The stem of a small stop valve turns with the handwheel and carries a rubber washer to the seat. Heights are from the washer's back face, with the valve shut.

- Washer: 14.25 mm across, 3 thick, held by an M4 × 8 screw; it must not spread under load.
- Seat: a bead with its crest at -2.5, and a metal ledge round it, 13.8 to 15.8 mm across, at -3.5. If forced, metal must meet the ledge before the washer is squeezed 30 %.
- Bonnet: M12 × 1.75 female thread from 8.1 to 24, then a 9 mm bore up to 33.5. Its lower end stops the stem after 6.1 mm of lift.
- Rubber packing from 33.5 to 37.5, then a 9.2 mm hole up to 39.
- Handwheel: 6 mm hub with its underside at 41.5 and a 7 mm square hole, under a 0.5 mm plate and an M6 nut 5.2 mm high.
- It passes through a 19 mm neck.
- 5 N m at the wheel, 2 kN thrust.
- Drinking water, lead below 0.25 %.
- Yearly need: 100,000.

Everything here is round except the wheel's drive, so I turn the stem from lead-free C69300 bar and mill the square last.

The foot is 16 mm across with a cup 3.2 mm deep. The cup holds the washer's edge, and its rim lands on the ledge after 0.3 mm of extra travel, at 27 % squeeze. The foot's back is 2 mm above the cup's floor, which gives the 6.1 mm lift before it meets the bonnet.

The M12 thread runs from 5.5 to 15.8. Shut, about 6 mm of full thread is engaged, the least in the travel. The shank is 8.9 mm, with 0.1 mm of play in the bonnet, and needs a fine finish where the packing rubs.

The wheel sits on a shoulder at 41.5, on a 6.5 mm square 4.5 mm high. At 5 N m the torsion there is 5,000 / (0.208 × 6.5³) = 88 MPa, the highest torsion in the stem. An M6 end takes the nut.

The model, in FreeCAD:

```python
"""Stem."""

import FreeCAD as App
import Part
from FreeCAD import Vector

SEAT_Z = 2
STEM_BORE = 9
STEM_THREAD = 12
FOOT_D, FOOT_T, CUP_DEPTH = 16, 2, 3.2
STEM_NECK_D, STEM_THREAD_FROM, STEM_THREAD_TO = 9.5, 5.5, 15.8
SQUARE, SQUARE_LEN, PLAY = 6.5, 4.5, 0.1
TIP_THREAD = 6
TIP_LEAD = 0.7
STEM_TOP = 54
WASHER_D, WASHER_T, WASHER_SQUEEZE = 14.25, 3, 0.5  # a 9/16 inch tap washer
SCREW_D = 4
SCREW_TAP_DEPTH, SCREW_DRILL, SCREW_DRILL_DEPTH = 7.5, 3.3, 9
WHEEL_Z = 52
HUB_T = 6
EDGE = 0.3
STEM_Z = SEAT_Z + WASHER_T - WASHER_SQUEEZE
SHANK_D = STEM_BORE - PLAY
STEM_LEAD = (STEM_THREAD - SHANK_D) / 2
SQUARE_FROM = WHEEL_Z - HUB_T - STEM_Z
SQUARE_TO = SQUARE_FROM + SQUARE_LEN


def turned(*points):
    """A solid of revolution about z, from an outline of (radius, height) points."""
    outline = [Vector(r, 0, z) for r, z in points]
    face = Part.Face(Part.makePolygon(outline + outline[:1]))
    return face.revolve(Vector(0, 0, 0), Vector(0, 0, 1), 360)


stem = turned(
    (0, 0), (WASHER_D / 2, 0), (WASHER_D / 2, -CUP_DEPTH), (FOOT_D / 2 - EDGE, -CUP_DEPTH), (FOOT_D / 2, EDGE - CUP_DEPTH), (FOOT_D / 2, FOOT_T),
    (STEM_NECK_D / 2, FOOT_T), (STEM_NECK_D / 2, STEM_THREAD_FROM), (STEM_THREAD / 2, STEM_THREAD_FROM), (STEM_THREAD / 2, STEM_THREAD_TO - STEM_LEAD),
    (SHANK_D / 2, STEM_THREAD_TO), (SHANK_D / 2, SQUARE_TO - EDGE), (SHANK_D / 2 - EDGE, SQUARE_TO),
    (TIP_THREAD / 2, SQUARE_TO), (TIP_THREAD / 2, STEM_TOP - TIP_LEAD), (TIP_THREAD / 2 - TIP_LEAD, STEM_TOP), (0, STEM_TOP),
)
around_square = Part.makeCylinder(SHANK_D, SQUARE_LEN, Vector(0, 0, SQUARE_FROM)).cut(
    Part.makeBox(SQUARE, SQUARE, SQUARE_LEN, Vector(-SQUARE / 2, -SQUARE / 2, SQUARE_FROM))
)
stem = (
    stem.cut(around_square)
    .cut(Part.makeCylinder(SCREW_D / 2, SCREW_TAP_DEPTH))
    .cut(Part.makeCylinder(SCREW_DRILL / 2, SCREW_DRILL_DEPTH))
    .removeSplitter()
)

result = stem
Part.show(result)
```
